The front bearing of a joint motor must hold the rotor lengthwise in both directions. This part keeps its outer ring in the housing. Heights are from the housing's floor around the bearing.

- Bearing: 6902, 28 mm outside, standing 1.6 mm proud of the floor. Only the outer ring may be touched; keep outside 24 mm diameter.
- Shaft collar, turning: 18.5 mm diameter.
- Housing: three M3 threads on a 35.5 mm circle, inside a bore of 47.5 mm in the smallest motors and more in the others.
- Motor windings begin 3.6 mm above the floor, so nothing may stand higher.
- Thrust: 160 N either way.
- Each robot has five such motors, which makes 25 a year.

Height is the tight limit: the cap has 3.6 mm in all, over a bearing that already takes 1.6. So it is stepped. A lip 1 mm thick reaches over the outer ring, and the rim around it is 2.3 mm thick, enough for countersunk M3 heads that lie flush.

The step is 1.3 mm deep over a ring 1.6 mm proud. With a bearing of full width the rim therefore stops 0.3 mm off the floor, and the screws press on the bearing and not on the housing. The cap's back ends up 2.6 mm above the floor, 1 mm below the windings.

That 0.3 mm is needed. A 6902 of normal class may be 0.12 mm narrower than its nominal 7 mm. It then stands only 1.48 mm proud. Under a rim of 2.5 mm, with a step of 1.5 mm, the rim would meet the floor first, and the outer ring would be left 0.02 mm loose. The rim of 2.3 mm leaves 0.18 mm under it even with the narrowest bearing, and the countersinks, 1.7 mm deep, still fit.

The lip's bore is 25 mm, which keeps it on the outer ring and well clear of the collar. The outside is 44 mm. It is turned from 6061, lip and rim in one chucking so that they stay parallel, and then drilled in a jig.

The part in FreeCAD (millimetres):

```python
"""Bearing cap. Its back is z = 0; even with the narrowest 6902, its lip bears on the outer ring before its rim meets the housing."""

import math
import FreeCAD as App
import Part
from FreeCAD import Vector


class BEARING_CAP:
    od = 44
    bore = 25
    t = 2.3
    lip = 1
    pcd = 35.5
    sink = 6.8


CLEAR = {2: 2.4, 3: 3.4, 4: 4.5, 5: 5.5, 6: 6.6, 8: 9, 12: 12.5}


def polar(r, angle):
    return r * math.cos(math.radians(angle)), r * math.sin(math.radians(angle))


def circle_of(pcd, count):
    return [polar(pcd / 2, 360 * k / count) for k in range(count)]


def cap_holes():
    return circle_of(BEARING_CAP.pcd, 3)


c = BEARING_CAP
down = Vector(0, 0, -1)

cap = Part.makeCylinder(c.od / 2, c.t, Vector(0, 0, 0), down)
cap = cap.cut(Part.makeCylinder(c.bore / 2, c.t, Vector(0, 0, 0), down))
cap = cap.cut(Part.makeCylinder(28.2 / 2, c.t - c.lip, Vector(0, 0, -c.lip), down))

for x, y in cap_holes():
    place = Vector(x, y, 0)
    cap = cap.cut(Part.makeCylinder(CLEAR[3] / 2, c.t, place, down))
    # A 90 degree countersink is as deep as its radius shrinks
    cap = cap.cut(Part.makeCone(c.sink / 2, CLEAR[3] / 2, (c.sink - CLEAR[3]) / 2, place, down))

result = cap
Part.show(result)
```
